Two of these hang a drone's pump unit under its frame beams, one at each side, which makes 6,000 a year. Take the corner where the beam's flat underside meets the plane of the pump bracket's front face. Along the 16 mm wide beam, M5 threads lie on its centre line 13.5 and 31.5 mm forward of that corner; in the upright bracket, M5 nuts lie 17 and 33 mm below it, in line with the beam. The unit weighs 1.4 kg, and a 5 g landing puts 34 N on each side, 10 mm in front of the bracket. Pesticide mist reaches everything here, and the screws must be reachable from below and from the front.

Two flat faces at a right angle, four holes and a small load: standard angle does this without a tool. I saw 16 mm lengths, the beam's width, from 40 x 40 x 4 mm angle in 6061-T6, drill them in a jig, tumble and anodise them.

The 40 mm sides reach past the outer holes, at 31.5 and 33 mm, and leave at least 7 mm from hole centre to end. All four holes are 5.5 mm, so the bracket can be squared up before the screws are tightened.

The landing load bends the hanging side with 34 N x 10 mm = 340 N mm. Across a screw hole 10.5 mm of width remain, with a section modulus of 10.5 x 4² / 6 = 28 mm³, so the stress is 12 MPa. A bent sheet part would also do, but would need a blank and a bend for the same shape.

The part in build123d (millimetres):

```python
"""Pump cleat. Origin in the middle of its heel, x forward, y down, z across the beam: the flange along x lies under the beam, and the pump bracket is screwed to the other, which hangs down."""

import math
from build123d import *

def tan(degrees):
    return math.tan(math.radians(degrees))


def angle_section(side, wall):
    """An equal angle with its heel at the origin."""
    return [(0, 0), (side, 0), (side, -wall), (wall, -wall), (wall, -side), (0, -side)]


ARM_Z = 255
DRAFT = 1
CLEAR = {2.5: 2.9, 3: 3.4, 4: 4.5, 5: 5.5, 6: 6.6}  # ISO 273 medium clearance holes
ANGLE_SIDE, ANGLE_WALL = 40, 4  # pump cleats: angle 40 x 40 x 4
ANGLE_SECTION = angle_section(ANGLE_SIDE, ANGLE_WALL)
BEAM_W = 16
BEAM_H = 70
BEAM_BOTTOM = ARM_Z - BEAM_H / 2
PUMP_BRACKET_SCREWS = 76, 94
PUMP_X = 60
BRACKET_T = 2.5
CLEAT_ROWS = (187, 203)


def outline(points):
    """A face with these corners; a third number rounds that corner."""
    with BuildSketch() as face:
        turn = sum(p[0] * q[1] - q[0] * p[1] for p, q in zip(points, [*points[1:], points[0]]))
        Polygon(*[p[:2] for p in (points if turn > 0 else points[::-1])], align=None)
        for x, y, radius in (p for p in points if len(p) > 2):
            fillet(face.vertices().sort_by_distance((x, y, 0))[0], radius)
    return face.sketch


def inset(points, by):
    """The corners of an outline whose sides are moved inward."""
    corners = [Vector(*p[:2]) for p in points]
    hand = math.copysign(1, sum(p.cross(q).Z for p, q in zip(corners, corners[1:] + corners[:1])))
    out = []
    for k, p in enumerate(corners):
        a, b = (p - corners[k - 1]).normalized(), (corners[(k + 1) % len(corners)] - p).normalized()
        q = p + Vector(-a.Y - b.Y, a.X + b.X) * (hand * by / (1 + a.dot(b)))
        out.append((q.X, q.Y, *(max(r - by * math.copysign(1, hand * a.cross(b).Z), 0.5) for r in points[k][2:])))
    return out


def turned(profile, at=Plane.XY):
    """A solid of revolution about z through the corners (radius, z)."""
    with BuildPart() as part:
        with BuildSketch(Plane.XZ):
            add(outline(profile))
        revolve(axis=Axis.Z)
    return part.part.moved(at.location)


def peg(diameter, root, tip, draft=DRAFT, at=Plane.XY):
    """A round boss or core pin along z that narrows from root to tip."""
    return turned([(0, root), (diameter / 2, root), (diameter / 2 - abs(tip - root) * tan(draft), tip), (0, tip)], at)


def rod(diameter, start, end, at=Plane.XY):
    return peg(diameter, start, end, 0, at)


def slab(points, root, tip, draft=0, at=Plane.XY):
    """An outline drawn out along z from root to tip, narrowing by its draft."""
    with BuildPart() as part:
        with BuildSketch(Plane.XY.offset(root)):
            add(outline(points))
        if draft:
            with BuildSketch(Plane.XY.offset(tip)):
                add(outline(inset(points, abs(tip - root) * tan(draft))))
            loft(ruled=True)
        else:
            extrude(amount=tip - root)
    return part.part.moved(at.location)


ALONG_X = Plane.YZ  # sketches in (y, z)
ACROSS = Plane.XZ  # sketches in (x, z); its normal is -y, here up toward the beam

with BuildPart() as cleat:
    add(slab([(x, -y) for x, y in ANGLE_SECTION], -BEAM_W / 2, BEAM_W / 2))
    with Locations(*[(x - PUMP_X - BRACKET_T, 0) for x in PUMP_BRACKET_SCREWS]):
        add(rod(CLEAR[5], -ANGLE_WALL, 0, ACROSS), mode=Mode.SUBTRACT)
    with Locations(*[(0, BEAM_BOTTOM - z) for z in CLEAT_ROWS]):
        add(rod(CLEAR[5], 0, ANGLE_WALL, ALONG_X), mode=Mode.SUBTRACT)

result = cleat.part
```
